This piece encloses a filming quadcopter's four propellers, and the craft stands on it. Datum in mm: floor z = 0, origin midway between motors, nose to -y.

- Propellers: 63 diameter at (±48.75, ±37.5), tips at z 8 to 10, air from above.
- Main plate: underside z = 23.5, M2 from above at (±17.3, -18.2). Its standoffs, 3.6 wide, end at z = 11.2 over (0, 29.5) and (±9.6, 46.5), screwed from below.
- Circuit board: 40 square, turned 45°, tips at 21.6; enters from above to z = 7.9.
- Belly cover: top z = 3.3, M2 at (0, ±29.5) and (±29.5, 0).
- Camera cage: seat z = 11.2, M2 from below at (±14.7, -64.5). Damper heads, 5.5 wide, dip 1 below the seat at (±4, -50.7).
- Each side: a light strip 2.7 x 1.6 under the rim, and a marker window with corners (60.6, 0), (70.2, ±5.2).

A crash puts 100 N rearward on the cage screws. 3,000 a year.

Four ducts, feet and plate supports in one piece call for a moulding at this volume, and the knocks call for polycarbonate. Most walls that follow the pull have about 1° of draft or less.

- **Ducts:** throat radius 33.2 leaves 1.7 at the lower edge of the blade tips. A 3.4 lip rounds the inlet from z = 7.8 up, so the tips turn within it, and their gap widens to about 2.5 at z = 10. The duct wall is nominally 1.5.
- **Deck:** 2.2 thick and cored out below. Its diamond opening, 43 across the flats, leaves the board 1.5 at the sides and 0.8 at the left and right tips.
- **Plate supports:** two walls, 1.65 thick at the foot, follow the rings up to z = 23.5. Two 6.2 posts take heat-set inserts. Plain walls would stand only 0.05 from the standoffs at (±9.6, 46.5), less than the moulding's tolerance. So they are relieved by 0.2 there, which makes the gap 0.25 and leaves them 1.45 thick at the foot and 1.2 at the top.
- **Cage seats:** 3.5 thick. One screw carrying all 100 N bears on 2 x 3.5 mm², which is 14 MPa.
- **Feet:** six, cored so that they don't sink the deck above.
- **Nose:** with only its hollow and shallow top pockets, it would be nearly 6 thick on either side of the hollow and about 4.5 in front of it, and would sink and hold voids. So it is cored to walls of about 2. Beside the hollow, open recesses run from below up to z = 9 and leave the deck's 2.2 above them. In front, the top pockets go deeper, and their floors, 1.8 thick, slope like the underside.

The outer rim ends higher at the sides, at z = 7.3, and the light strips stick beneath it.

The model, in CadQuery:

```python
"""Guard."""

import math
import cadquery as cq

MOTOR_X, MOTOR_Y = 48.75, 37.5
CORNERS = [(1, -1), (-1, -1), (-1, 1), (1, 1)]  # front left, front right, rear right, rear left
MOTORS = [(sx * MOTOR_X, sy * MOTOR_Y) for sx, sy in CORNERS]
SIDES = (1, -1)
PLATE_TOP, PLATE_T = 26, 2.5
PLATE_LOW = PLATE_TOP - PLATE_T
M2_CLEAR = 2.2
INSERT_KNURL = 3.4
INSERT_BITE = 0.4
INSERT_L = 4
INSERT_HOLE = INSERT_KNURL - INSERT_BITE
INSERT_SEAT = (INSERT_HOLE / 2, INSERT_HOLE / 2 - 0.04)  # radii at mouth and floor
DECK_TOP, DECK_LOW, RIM_TOP, RIM_LOW, DUCT_LOW, SKIRT_LOW = 11.2, 9, 10.7, 7.3, 4.6, 3.3
RING_R, THROAT_R, LIP_R, DUCT_WALL, RIM_WALL = 37.3, 33.2, 3.4, 1.5, 1.5
SIDE_WAIST, REAR_WAIST, FRONT_WAIST, FRONT_FLAT = 75, 64, 69.5, 20
SKIRT_X, SKIRT_RAMP = 32.5, 4.5
DRAFT = 1
SLOPE = math.tan(math.radians(DRAFT))
NOSE_TOP = [(7, -80), (11, -76.6), (15.6, -72.3), (19, -69.4), (19, -68.6)]
NOSE_LOW = [(8.4, -73.6), (10, -71.6), (12.6, -69.9), (17, -69.2), (17, -68.6)]
NOSE_LAND = 1.2  # upright, for the gate
NOSE_POCKETS, NOSE_POCKET = 4, dict(w=2.4, rib=1.1, front=-78.2, length=4.4, floor=2.5)  # the floor's thickness is measured upright
NOSE_ROOM = ((7.6, -72.2), (7.5, -72.1))  # half width and front of its hollow, below and above
NOSE_RECESS = [(9.4, -69.6), (8, -81), (19.4, -81), (19.4, -69.6)]  # beside the hollow, open below and in front
BAY_X, BAY_START, BAY_END, BAY_WALL, BAY_BLEND = 23.4, -24.8, 49, 1.65, 0.9
BAY_SIDE, BAY_TIPS = 43, (22.4, 25.3)  # the opening passes over the flight board, and its leads before and behind
POST, POST_D, POST_BLEND = (17.3, -18.2), 6.2, (1.3, 2.6)
CAGE_FOOT, CAGE_FOOT_D, CAGE_FOOT_SEAT = (14.7, -64.5), 7, 7.7
REAR_FOOT, FOOT_D, FOOT_WALL = (16.5, 59.5), 6.4, 1.4
SIDE_FOOT, SIDE_FOOT_SIZE = (40.3, 0), (7, 4.3)  # oblong, to leave the light strip's lead a way between foot and duct
BELLY_PITCH, BELLY_BOSS_D = 29.5, 2 * INSERT_KNURL
BELLY_SCREWS = [(0, -BELLY_PITCH), (BELLY_PITCH, 0), (-BELLY_PITCH, 0)]
STANDOFFS = [(0, BELLY_PITCH), (9.6, 46.5), (-9.6, 46.5)]
STANDOFF_D, STANDOFF_GAP = 3.6, 0.25
TRIANGLE, TRIANGLE_BLEND = [(60.6, 0), (70.2, -5.2), (70.2, 5.2)], 0.6
STRIP_NOTCH = (3, 2.2)
STRIP_INSET, WAIST_WALL = RING_R - THROAT_R - DUCT_WALL + 0.03, 1.4  # the wall behind the strip
DAMPER_D = 5.5
FLOOR_DAMPER = (4, -50.7)


def both(half):
    """The points of one side, then their mirror images."""
    return list(half) + [(-x, y) for x, y in reversed(half)]


def pair(point):
    return [(side * point[0], point[1]) for side in SIDES]


def level(z):
    return cq.Workplane("XY", origin=(0, 0, z))


def polygon(z, points):
    return cq.Wire.makePolygon([cq.Vector(x, y, z) for x, y in points], close=True)


def loft(*sections):
    return cq.Workplane(obj=cq.Solid.makeLoft(list(sections), True))


def cones(places, z, low, high, height):
    """Upright cones standing at z, with their radii below and above."""
    return cq.Workplane().newObject([cq.Solid.makeCone(low, high, height, cq.Vector(x, y, z)) for x, y in places])


def ramps(points):
    """A profile seen from the front, run the whole length of the guard on both sides."""
    return cq.Workplane("XZ").polyline(points).close().extrude(90, both=True).mirror("YZ", union=True)


def diamond(side, tip_x, tip_y):
    """A square on its corner, with the corners cut off at the tips."""
    corner = side / math.sqrt(2)
    return both([(corner - tip_y, -tip_y), (tip_x, tip_x - corner), (tip_x, corner - tip_x), (corner - tip_y, tip_y)])


def waist_radius(along, out):
    """The hollow arc that touches a ring and has its waist so far along and out from the ring's middle."""
    return (along**2 + out**2 - RING_R**2) / (2 * (RING_R - out))


def guard_edge(inset):
    """The guard's left outline from nose to tail, as arcs (start, middle, end), so far inside the rim."""
    front, rear = cq.Vector(MOTOR_X, -MOTOR_Y), cq.Vector(MOTOR_X, MOTOR_Y)
    r_front = waist_radius(MOTOR_X - FRONT_FLAT, FRONT_WAIST - MOTOR_Y)
    r_side = waist_radius(MOTOR_Y, SIDE_WAIST - MOTOR_X)
    r_rear = waist_radius(MOTOR_X, REAR_WAIST - MOTOR_Y)
    c_front = cq.Vector(FRONT_FLAT, -FRONT_WAIST - r_front)
    c_side = cq.Vector(SIDE_WAIST + r_side, 0)
    c_rear = cq.Vector(0, REAR_WAIST + r_rear)

    def arc(centre, radius, start, end):
        a, b = (start - centre).normalized(), (end - centre).normalized()
        points = [centre + way * radius for way in (a, (a + b).normalized(), b)]
        return [(p.x, p.y) for p in points]

    return [
        arc(c_front, r_front + inset, cq.Vector(FRONT_FLAT, 0), front),
        arc(front, RING_R - inset, c_front, c_side),
        arc(c_side, r_side + inset, front, rear),
        arc(rear, RING_R - inset, c_side, c_rear),
        arc(c_rear, r_rear + inset, rear, cq.Vector(0, 0)),
    ]


def guard_plan(z, inset):
    arcs = guard_edge(inset)
    flipped = [[(-x, y) for x, y in arc] for arc in arcs]
    tail = [arcs[-1][0], arcs[-1][2], flipped[-1][0]]
    plan = level(z).moveTo(*arcs[0][0])
    for _, middle, end in arcs[:-1] + [tail] + [arc[::-1] for arc in reversed(flipped[:-1])]:
        plan = plan.threePointArc(middle, end)
    return plan.close().val()


def waist_wall_plan(z):
    """Carries the light strip from the front duct across to the rear one."""
    draft = (DECK_LOW - z) * SLOPE
    outer, inner = [guard_edge(inset)[2] for inset in (STRIP_INSET + 0.02 + draft, STRIP_INSET + WAIST_WALL + 0.1 - draft)]
    return (
        level(z)
        .moveTo(*outer[0])
        .threePointArc(outer[1], outer[2])
        .lineTo(*inner[2])
        .threePointArc(inner[1], inner[0])
        .close()
        .val()
    )


def bay_wall_plan(z, blend=0.0):
    """The left wall of the bay: along the front ring, straight across, and along the rear ring to the tail. blend widens it outward."""
    def on_ring(sy, r, angle):
        return (MOTOR_X - r * math.cos(angle), sy * (MOTOR_Y - r * math.sin(angle)))

    draft = (z - DECK_TOP) * SLOPE * 0.6
    thick = BAY_WALL - 2 * draft
    start = math.asin((MOTOR_Y + BAY_START + draft) / RING_R)
    end = math.asin((MOTOR_Y - BAY_END + draft) / RING_R)
    faces = []
    for half in (thick / 2, -thick / 2 - blend):
        r = RING_R + 0.2 + half
        knee = math.acos((MOTOR_X - BAY_X + half) / r)
        faces.append((
            [on_ring(-1, r, a) for a in (start, (start + knee) / 2, knee)],
            [on_ring(1, r, a) for a in (knee, (knee + end) / 2, end)],
        ))
    (front_in, rear_in), (front_out, rear_out) = faces
    return (
        level(z)
        .moveTo(*front_in[0])
        .threePointArc(front_in[1], front_in[2])
        .lineTo(*rear_in[0])
        .threePointArc(rear_in[1], rear_in[2])
        .lineTo(*rear_out[2])
        .threePointArc(rear_out[1], rear_out[0])
        .lineTo(*front_out[2])
        .threePointArc(front_out[1], front_out[0])
        .close()
        .val()
    )


def guard_hollow():
    """The underside is cored out between the ducts, and the rim ends higher outboard, where the light strips lie."""
    hollow = loft(guard_plan(SKIRT_LOW - 1, RIM_WALL), guard_plan(DECK_LOW, RIM_WALL + 0.1))
    hollow = hollow.union(ramps([(SKIRT_X - SKIRT_RAMP / 2, SKIRT_LOW - 2), (SKIRT_X + SKIRT_RAMP, RIM_LOW), (90, RIM_LOW), (90, SKIRT_LOW - 2)]))
    hollow = hollow.cut(cones(MOTORS, 0, THROAT_R + DUCT_WALL - DECK_LOW * SLOPE, THROAT_R + DUCT_WALL + SLOPE, DECK_LOW + 1))
    room = loft(*[polygon(z, both([(x, y), (x, -FRONT_WAIST + 3)])) for (x, y), z in zip(NOSE_ROOM, (SKIRT_LOW - 0.1, DECK_LOW - 0.2))])
    # only the deck is left above these
    recess = loft(*[polygon(z, [(x + draft, y - draft) for x, y in NOSE_RECESS]) for z, draft in ((SKIRT_LOW - 0.1, 0), (DECK_LOW, 0.1))])
    return hollow.union(room).union(recess.mirror("YZ", union=True))


def duct():
    """One duct's bore: a rounded inlet lip, the throat, and a slight flare below it."""
    throat = DECK_TOP - LIP_R
    return (
        cq.Workplane("XZ")
        .moveTo(THROAT_R + LIP_R, DECK_TOP)
        .lineTo(THROAT_R + LIP_R, DECK_TOP + 1)
        .lineTo(0, DECK_TOP + 1)
        .lineTo(0, -1)
        .lineTo(THROAT_R + (throat + 1) * SLOPE, -1)
        .lineTo(THROAT_R, throat)
        .radiusArc((THROAT_R + LIP_R - 0.3, DECK_TOP), LIP_R)
        .close()
        .revolve(360, (0, 0, 0), (0, 1, 0))
    )


def bay_blend():
    """The radius at the foot of the left wall, on the ducts' side."""
    out, z = BAY_WALL / 2 + BAY_BLEND - 0.1, DECK_TOP + BAY_BLEND - 0.15
    plan = bay_wall_plan(PLATE_LOW, BAY_BLEND).translate(cq.Vector(0, 0, z - PLATE_LOW))
    blend = cq.Workplane(obj=cq.Solid.extrudeLinear(plan, [], cq.Vector(0, 0, -BAY_BLEND - 0.4)))
    for side in SIDES:
        blend = blend.cut(cq.Workplane(obj=cq.Solid.makeTorus(RING_R + 0.2 - out, BAY_BLEND, cq.Vector(MOTOR_X, side * MOTOR_Y, z))))
    return blend.cut(cq.Workplane("XZ", origin=(BAY_X + out, 0, z)).circle(BAY_BLEND).extrude(MOTOR_Y / 2, both=True))


def guard_post():
    """The left one. Its foot blends into the deck, and stays out of the front duct's throat."""
    r, (out, rise) = POST_D / 2, POST_BLEND
    # the blend's arc leaves the post along the tangent
    chord, tangent = cq.Vector(out, -rise - 0.1), cq.Vector(0.03, -1).normalized()
    bow = chord.normalized() + tangent
    middle = cq.Vector(r, DECK_TOP + rise) + bow * (chord.Length / bow.Length**2)
    post = (
        cq.Workplane("XZ", origin=(*POST, 0))
        .moveTo(0, PLATE_LOW)
        .lineTo(r - 0.2, PLATE_LOW)
        .lineTo(r, DECK_TOP + rise)
        .threePointArc((middle.x, middle.y), (r + out, DECK_TOP - 0.1))
        .lineTo(r + out + 0.1, DECK_LOW + 0.1)
        .lineTo(0, DECK_LOW + 0.1)
        .close()
        .revolve(360, (0, 0, 0), (0, 1, 0))
    )
    return post.cut(cones(MOTORS[:1], DECK_LOW, THROAT_R + 0.35, THROAT_R + 0.5, DECK_TOP + rise - DECK_LOW))


def nose_pockets():
    """They leave ribs on the nose, and their floors slope like its underside."""
    low, high = (NOSE_LOW[0][1], SKIRT_LOW), (NOSE_TOP[0][1], RIM_TOP - NOSE_LAND)
    plan = (
        cq.Sketch()
        .rarray(NOSE_POCKET["w"] + NOSE_POCKET["rib"], 1, NOSE_POCKETS, 1)
        .rect(NOSE_POCKET["w"], NOSE_POCKET["length"])
        .reset()
        .vertices()
        .fillet(0.4)
    )
    pockets = (
        cq.Workplane("XY", origin=(0, NOSE_POCKET["front"] + NOSE_POCKET["length"] / 2, DECK_TOP))
        .placeSketch(plan)
        .extrude(SKIRT_LOW - DECK_TOP, taper=2 * DRAFT)
    )
    below = [(low[0], 0), *[(y, z + NOSE_POCKET["floor"]) for y, z in (low, high)], (high[0], 0)]
    return pockets.cut(cq.Workplane("YZ").polyline(below).close().extrude(10, both=True))


guard = loft(guard_plan(SKIRT_LOW, (RIM_TOP - SKIRT_LOW) * SLOPE), guard_plan(RIM_TOP, 0), guard_plan(DECK_TOP, 0.35))
guard = guard.union(loft(
    polygon(SKIRT_LOW, both(NOSE_LOW)),
    polygon(RIM_TOP - NOSE_LAND, both(NOSE_TOP)),
    polygon(RIM_TOP, both(NOSE_TOP)),
    polygon(DECK_TOP, both([(x - 0.3, min(y + 0.3, NOSE_TOP[-1][1])) for x, y in NOSE_TOP])),
))
guard = guard.cut(ramps([(SKIRT_X - 5, SKIRT_LOW - 1), (SKIRT_X + 1, DUCT_LOW), (90, DUCT_LOW), (90, SKIRT_LOW - 1)]))
guard = guard.cut(guard_hollow())
guard = guard.union(loft(*[waist_wall_plan(z) for z in (DUCT_LOW, DECK_LOW + 0.3)]).mirror("YZ", union=True))
guard = guard.cut(
    level(DUCT_LOW)
    .pushPoints(pair((SIDE_WAIST - STRIP_INSET - WAIST_WALL / 2, 0)))
    .box(2 * WAIST_WALL, *STRIP_NOTCH, centered=(True, True, False))
)

# feet, and bosses for the belly plate
for places, d, low in [(pair(REAR_FOOT), FOOT_D, 0), (pair(CAGE_FOOT), CAGE_FOOT_D, 0), (BELLY_SCREWS + STANDOFFS[:1], BELLY_BOSS_D, SKIRT_LOW)]:
    guard = guard.union(cones(places, low, d / 2 - 0.2, d / 2, DECK_LOW + 0.3 - low))
guard = guard.union(level(DECK_LOW).pushPoints(pair(SIDE_FOOT)).slot2D(*SIDE_FOOT_SIZE).extrude(-DECK_LOW, taper=DRAFT))
# webs from the front feet to the rim
guard = guard.union(cones(pair((CAGE_FOOT[0], 1.5 - FRONT_WAIST)), SKIRT_LOW + 0.3, 1.3, 1.45, DECK_LOW - SKIRT_LOW))
for x, y in MOTORS:
    guard = guard.cut(duct().translate((x, y, 0)))

# the bay's walls and posts carry the main plate
bay_wall = loft(*[bay_wall_plan(z) for z in (DECK_TOP - 0.5, PLATE_LOW)])
for part in (bay_wall, bay_blend(), guard_post()):
    guard = guard.union(part).union(part.mirror("YZ"))
guard = guard.cut(
    level(DECK_LOW).polyline(diamond(BAY_SIDE, *BAY_TIPS)).close().extrude(PLATE_LOW - DECK_LOW).edges("|Z").fillet(1.5)
)
# the walls are relieved beside the rear standoffs
relief = STANDOFF_D / 2 + STANDOFF_GAP
guard = guard.cut(cones(STANDOFFS[1:], DECK_TOP, relief, relief + (PLATE_LOW - DECK_TOP) * SLOPE * 0.6, PLATE_LOW - DECK_TOP))
guard = guard.cut(nose_pockets())
guard = guard.cut(
    level(DECK_LOW)
    .center(0, FLOOR_DAMPER[1])
    .slot2D(2 * FLOOR_DAMPER[0] + DAMPER_D + 1.5, DAMPER_D + 1.5)
    .extrude(DECK_TOP - DECK_LOW)
)
triangle = level(DECK_LOW).polyline(TRIANGLE).close().extrude(DECK_TOP - DECK_LOW).edges("|Z").fillet(TRIANGLE_BLEND)
guard = guard.cut(triangle).cut(triangle.mirror("YZ"))

# cored holes
guard = guard.cut(cones(pair(POST), PLATE_LOW - INSERT_L, *INSERT_SEAT[::-1], INSERT_L))
guard = guard.cut(cones(pair(POST), PLATE_LOW - 11, 1.15, 1.3, 11))
guard = guard.cut(cones(BELLY_SCREWS, SKIRT_LOW, *INSERT_SEAT, INSERT_L))
guard = guard.cut(cones(BELLY_SCREWS, SKIRT_LOW, 1.3, 1.15, DECK_LOW - SKIRT_LOW))
guard = guard.cut(cones(pair(REAR_FOOT), 0, FOOT_D / 2 - FOOT_WALL - 0.2, FOOT_D / 2 - FOOT_WALL - 0.4, DECK_LOW))
guard = guard.cut(
    level(0)
    .pushPoints(pair(SIDE_FOOT))
    .slot2D(*[size - 2 * FOOT_WALL for size in SIDE_FOOT_SIZE])
    .extrude(DECK_LOW, taper=DRAFT * 0.6)
)
guard = guard.cut(cones(pair(CAGE_FOOT), 0, 2, 1.9, CAGE_FOOT_SEAT))
guard = guard.cut(cones(STANDOFFS + pair(CAGE_FOOT), 0, M2_CLEAR / 2 + DECK_TOP * SLOPE * 0.6, M2_CLEAR / 2, DECK_TOP))

result = guard
```
